Eight of these form the rim of a wheel when a robot fans out its legs; the robot also walks on them.

Requirements, from the centre of the mounting face, which lies 115 mm from the wheel's axis:
- The rolling surface has a 125 mm radius about that axis, and eight feet share the circle with a small gap between them.
- Width along the axis is 52 mm. Neighbouring feet pass 2.1 mm away and may touch when the robot flexes.
- The leg's end has two M2.5 threads 20 mm apart along the axis.
- It also has two tongues, 39 mm long along the axis, 0.9 mm thick and 1.6 mm high, 41.1 mm apart.
- A tube of 61 × 52 mm, with 2 mm walls, strikes the mounting face with up to 100 N.
- Landing load is 33 N, with repeated knocks, on a dry indoor floor.
- Low mass matters; 80 are made a year.

An eighth of a 125 mm radius circle has a chord of 95.7 mm. I take 94 mm, which leaves a gap between feet. The face at 115 mm makes the foot 10 mm high in the middle, and it runs out to 0.8 mm at the tips.

ABS takes the knocks. The foot is filament-printed flat side down, so the mounting face comes off the bed flat. Inside are cells under a tread about 0.7 mm thick at its thinnest, with five ribs 10 mm apart. The cells' roofs step with the curve, and the tread bridges from rib to rib.

The outer ribs stand 39.2 mm apart and hold the ends of the tongues, which set the foot square. The screws bear on 6 mm of material, and their heads lie below the tread.

The tips' corners are eased by 0.5 mm over 4 mm, so that feet which touch in passing slide by each other.

CAD program (CadQuery, mm):

```python
"""Foot."""

from math import sqrt
import cadquery as cq

M2, M25 = 2, 2.5
CLEAR = {M2: 2.4, M25: 2.9}  # ISO 273, medium
RECESS = {M2: 4.4, M25: 5.4}  # printed head recesses
LEAD_IN = 0.4
PLAY = 0.2
SLEEVE_W = 52
TREAD_R, FOOT_CHORD, FOOT_H = 125, 94, 10
FOOT_SCREWS, FOOT_GRIP, FOOT_SINK, FOOT_BOSS = 20, 6, 8.6, 6
BANDS, BAND_FROM, BAND_TO, BAND_CROWDING, BAND_W, BAND_DEEP = 17, 6, 37, 0.82, 1.4, 0.12  # fine bands across the tread
FOOT_SKIN, FOOT_FLOOR, FOOT_RIB, FOOT_RIBS, ROOF_STEP, ROOF_STEPS = 0.8, 0.6, 0.9, 5, 0.2, 38  # cells inside the foot, with stepped flat roofs
TIP_EASE, TIP_EASE_L = 0.5, 4  # the tips' corners are eased, so that passing feet slide by each other
SLIDER_D = 42
SLIDER_W = 39
SLIDER_WALL = 0.9
TENON_L = 1.6
SIDES = (1, -1)

centre, mortise = FOOT_H - TREAD_R, SLIDER_W + PLAY

steps, low = [], FOOT_FLOOR
for high in (2 * FOOT_FLOOR + ROOF_STEP * (k + 2) for k in range(ROOF_STEPS)):
    y = sqrt((TREAD_R - FOOT_SKIN) ** 2 - (high - centre) ** 2)
    steps += [(y, low), (y, high)]
    low = high
ribs = (
    cq.Workplane()
    .rarray((mortise + FOOT_RIB) / (FOOT_RIBS - 1), 1, FOOT_RIBS, 1)
    .rect(FOOT_RIB, FOOT_CHORD)
    .extrude(FOOT_H)
)
boss = cq.Solid.makeCone(FOOT_BOSS / 2, FOOT_SINK / 2 + PLAY, FOOT_H)
cells = (
    cq.Workplane("YZ")
    .polyline(steps + [(-y, z) for y, z in reversed(steps)])
    .close()
    .extrude(SLEEVE_W / 2 - FOOT_RIB, both=True)
    # no floor where the leg's end, SLIDER_D x SLIDER_W, covers it
    .union(cq.Workplane().rect(SLIDER_W - 4 * SLIDER_WALL, SLIDER_D).extrude(FOOT_FLOOR))
    .cut(ribs)
    .cut(cq.Workplane().rect(mortise, FOOT_RIB).extrude(FOOT_H))
    .cut(cq.Workplane().rarray(FOOT_SCREWS, 1, 2, 1).eachpoint(lambda loc: boss.moved(loc)))
)

bands = [BAND_FROM + (BAND_TO - BAND_FROM) * (k / (BANDS - 1)) ** BAND_CROWDING for k in range(BANDS)]
cutter = (BAND_W**2 / 4 + BAND_DEEP**2) / (2 * BAND_DEEP)
profile = (
    cq.Sketch()
    .push([(0, centre)])
    .circle(TREAD_R)
    .reset()
    .push([(0, FOOT_H)])
    .rect(FOOT_CHORD, 2 * FOOT_H, mode="i")
    .reset()
    .push([(s * y, centre + sqrt((TREAD_R + cutter - BAND_DEEP) ** 2 - y**2)) for y in bands for s in SIDES])
    .circle(cutter, mode="s")
    .reset()
)
tips = (
    cq.Workplane()
    .polyline([
        (SLEEVE_W / 2, FOOT_CHORD / 2),
        (SLEEVE_W / 2 - TIP_EASE, FOOT_CHORD / 2),
        (SLEEVE_W / 2, FOOT_CHORD / 2 - TIP_EASE_L),
    ])
    .close()
    .extrude(FOOT_H)
    .mirror("YZ", union=True)
    .mirror("XZ", union=True)
)
# the tenons' ends fit between the outer ribs
tenons = (
    cq.Workplane()
    .rarray(1, SLIDER_D - SLIDER_WALL, 1, 2)
    .rect(mortise, SLIDER_WALL + 2 * PLAY)
    .extrude(TENON_L + LEAD_IN)
)
foot = (
    cq.Workplane("YZ")
    .placeSketch(profile)
    .extrude(SLEEVE_W / 2, both=True)
    .cut(tips)
    .cut(cells)
    .copyWorkplane(cq.Workplane("XY", origin=(0, 0, FOOT_H)))
    .rarray(FOOT_SCREWS, 1, 2, 1)
    .cboreHole(CLEAR[M25], RECESS[M25], FOOT_H - FOOT_GRIP)
    .rarray(FOOT_SCREWS, 1, 2, 1)
    .cskHole(RECESS[M25], FOOT_SINK, 90, FOOT_H - FOOT_GRIP)
    .cut(tenons)
)

result = foot
```
